A flat 3 mm aluminium cover closes a service window in a robot's elbow, and something must seal it against coolant mist and metal dust. From the window's lower rear corner, x forward and z up in mm, the opening runs through (0, 0), (256, 0), (256, 118), (186, 118), (186, 143) and (0, 143), with corner radii of 20, 20, 14, 14, 10 and 8. The cover laps over it by 13 mm all round. Eight M5 screws stand at (−7, 131), (−7, 20), (80, −7), (180, −7), (263, 15), (263, 120), (160, 150) and (70, 150). The cover comes off whenever the motor behind it is serviced. There is one window per arm, and 1,000 arms a year.

The lap is narrow and the cover is only held every 80 to 110 mm, so the seal must close under light pressure and come off in one piece. The part is 2 mm closed-cell NBR sponge, which stands coolant and oil, squeezed to 1.4 mm. Solid rubber, 1 mm thick and squeezed to 0.8 mm, is too hard: at the usual 60 Shore it takes about 1 MPa, or 13 N on each mm of the lap, and under that a 30 mm wide strip of the cover would bow by 0.7 mm between screws 100 mm apart. The rubber is then squeezed at the screws and hardly touched halfway, where mist can get in. The sponge takes some 0.07 MPa, and the cover bows by only 0.05 mm. Each screw then pulls with only some 90 N, and tightened hard it would crush the sponge flat round its hole. So it is turned just three quarters of a turn past first touch, which is 0.6 mm at a pitch of 0.8 mm, and low-strength thread locker keeps it there.

It is a closed frame 13 mm wide that follows window and cover. On the straight sides the 5.5 mm screw holes leave 4.25 mm of rubber toward the window and 3.25 mm outside. At (263, 120) an outer corner that ran parallel to the window's would have a radius of 27 mm, cut into the hole and leave an open notch, a weak spot. So this corner has a radius of 10 mm, which keeps the hole closed with 3.25 mm outside it and nearly 10 mm toward the window, and widens the frame to 20 mm there. The cover needs the same corner, or its own hole is open there, and its designer is asked for it. The seal runs past every screw on the inner side, so the holes need no sealing of their own.

A steel-rule die cuts outline, window and holes in one stroke. At 1,000 a year a mould would bring nothing for a flat part, and liquid sealant would have to be scraped off at each service.

The part in FreeCAD (millimetres):

```python
"""Side gasket, lying flat: x is forward, y is up in the arm, and the window's lower rear corner is at (-150, -270)."""

import math
import FreeCAD as App
import Part
from FreeCAD import Vector

GASKET = 2  # closed-cell NBR sponge, squeezed to 1.4
Z = Vector(0, 0, 1)


def outline(corners):
    """A face at z = 0, from corners (u, v, radius)."""
    points = [Vector(u, v, 0) for u, v, r in corners]
    ends, edges = [], []
    for k, (p, c) in enumerate(zip(points, corners)):
        r = c[2]
        a, b = (points[k - 1] - p).normalize(), (points[(k + 1) % len(points)] - p).normalize()
        half = a.getAngle(b) / 2
        ends.append((p + a * (r / math.tan(half)), p + b * (r / math.tan(half)), p + (a + b).normalize() * (r / math.sin(half) - r)))
    for k, (start, end, middle) in enumerate(ends):
        edges.append(Part.Arc(start, middle, end).toShape())
        following = ends[(k + 1) % len(ends)][0]
        if (end - following).Length > 1e-6:
            edges.append(Part.LineSegment(end, following).toShape())
    return Part.Face(Part.Wire(edges))


def inset(corners, by):
    """The same corners with every side moved inward."""
    points = [Vector(u, v, 0) for u, v, r in corners]
    hand = math.copysign(1, sum(points[k - 1].cross(p).z for k, p in enumerate(points)))
    moved = []
    for k, (p, c) in enumerate(zip(points, corners)):
        a, b = (p - points[k - 1]).normalize(), (points[(k + 1) % len(points)] - p).normalize()
        q = p + Z.cross(a + b) * (hand * by / (1 + a.dot(b)))
        moved.append((q.x, q.y, max(c[2] - by * math.copysign(1, hand * a.cross(b).z), 2)))
    return moved


SIDE_WINDOW = [(-150, -270, 20), (106, -270, 20), (106, -152, 14), (36, -152, 14), (36, -127, 10), (-150, -127, 8)]
SIDE_SCREWS = [(-157, -139), (-157, -250), (-70, -277), (30, -277), (113, -255), (113, -150), (10, -120), (-80, -120)]
SIDE_OUTLINE = inset(SIDE_WINDOW, -13)
SIDE_OUTLINE[2] = (*SIDE_OUTLINE[2][:2], 10)  # a radius of 27 would cut into the screw hole at (113, -150)

piece = outline(SIDE_OUTLINE).extrude(Z * GASKET)
window = outline(SIDE_WINDOW).extrude(Z * GASKET)
holes = [Part.makeCylinder(5.5 / 2, GASKET, Vector(u, v, 0)) for u, v in SIDE_SCREWS]

result = piece.cut([window] + holes)
Part.show(result)
```
